A gas spring holds up the folding mast of a measuring trolley. Its lower ball stud needs a firm seat on one leg of the welded frame.

- The leg is an aluminium box tube with 3 mm walls, 25 mm wide in the direction of the stud. Datum: the leg's inner face.
- The ball's centre lies 29 mm in from that face. The ball stands 11 mm above the stud's seat.
- The stud has an M8 thread 12.5 mm long and a 13 mm hexagon.
- The spring pushes square to the stud, with 550 N when extended and about 700 N when compressed.
- The frame is coated and stands in the rain.
- Quantity: 12 a year.

The ball sits 29 mm off the leg, so the seat must stand 18 mm proud of it and resist bending: 700 x 29 = 20 N m. Welded to one 3 mm wall, the seat would bend that wall. I run it through both walls, so that the leg takes the moment as a couple 25 mm wide.

That makes a plain round of 6061, 18 mm in diameter and 44 mm long: 18 mm inside, 25 mm through the leg, and 1 mm beyond it for the outer weld. At the inner wall the section modulus, less the tapping drill, is 561 mm³, so the stress is about 36 MPa. That leaves room for the softening that welding causes.

The M8 thread is 15 mm deep for the stud's 12.5 mm, and blind, so no water passes through it. It is tapped after welding, which would distort a finished thread. The rest is one saw cut at each end.

The model, in build123d:

```python
"""Stay boss. The stud's seat is z = 0, 18 mm in from the leg's inner face; z points toward the ball."""

from build123d import *

PZ = (0, 0, 1)
DOWN = (Align.CENTER, Align.CENTER, Align.MAX)
PITCH = {3: 0.5, 4: 0.7, 5: 0.8, 6: 1, 8: 1.25, 10: 1.5, 12: 1.75}
FRAME_Y = 110
MAST_W = 60
BALL_RISE = 11
BALL_M = 8
STAY_BLOCK = (62, 15, 40)
STAY_BOSS_D = 18
STAY_Y = MAST_W / 2 + STAY_BLOCK[1] + BALL_RISE
STAY_BOSS_L = FRAME_Y + 1 - STAY_Y - BALL_RISE


def facing(point, out, x_dir=None):
    return Plane(point, x_dir=x_dir, z_dir=out).location


def drill(out, points, d, depth):
    """Holes that enter at points, in a face that looks along out."""
    with Locations(*[facing(p, out) for p in points]):
        Cylinder(d / 2, depth, align=DOWN, mode=Mode.SUBTRACT)


def tap_blind(out, points, m, depth):
    drill(out, points, m, depth)
    drill(out, points, m - PITCH[m], depth + 3 * PITCH[m])


with BuildPart() as boss:
    Cylinder(STAY_BOSS_D / 2, STAY_BOSS_L, align=DOWN)
    tap_blind(PZ, [(0, 0, 0)], BALL_M, 15)

result = boss.part
```
